- Holds a 30 mm cable bundle where it leaves the top of a robot's hollow lower arm.
- Datum: midway between two M8 threads, 50 mm apart on a level line, in a milled upright face 76 mm wide.
- The face ends 13 mm above the datum, at an opening 76 mm wide that has no upper edge.
- The bundle rises inside the arm. Its centre is 39 mm behind the face, 1 mm to the right of the centreline.
- Its clip is bought: one M6 screw, 26 mm to the right of centre and 39 mm above the datum, through a 22 mm distance tube on the inner side.
- The clip is closed round the cables before this part goes on.
- Load: a 100 N tug along the bundle. Dry and dusty.
- 1,500 a year.

The clip has to be closed by hand outside the arm, so its carrier must go on afterwards from outside, over the opening. A flat plate does that with no bends.

It is laser-cut from 6 mm mild steel, 76 × 60 mm with 6 mm corners. The thickness comes from the M6 thread, which is tapped straight into the plate and gets six turns. Two 9 mm holes take the M8 screws along the lower edge, and the plate stands up from them across the opening.

A 100 N tug acts 42 mm from the middle of the plate's thickness and bends it with 4.2 N·m. Across the two holes 58 mm of width is left, so the stress is 4,200 / (58 × 6² / 6) = 12 MPa.

The part in CadQuery (millimetres):

```python
"""Arm bracket. The origin is the datum, on the milled face; x points to the left, y down and z out of the arm."""

import cadquery as cq

SIDES = (-1, 1)  # right, left
TAPPED_PLATE = 6  # plates that carry M6 threads
CLEARANCE = {4: 4.5, 5: 5.5, 6: 6.6, 8: 9, 10: 11, 12: 13.5, 16: 17.5, 20: 22}

holes = [(side * 25, 0) for side in SIDES]
taps = [(-26, -39)]

plate = (
    cq.Workplane("XY")
    .center(0, -19)
    .box(76, 60, TAPPED_PLATE, centered=(True, True, False))
    .edges("|Z")
    .fillet(6)
)
plate = plate.faces(">Z").workplane(origin=(0, 0, 0)).pushPoints(holes).hole(CLEARANCE[8])
plate = plate.faces(">Z").workplane(origin=(0, 0, 0)).pushPoints(taps).hole(6)

result = plate
```
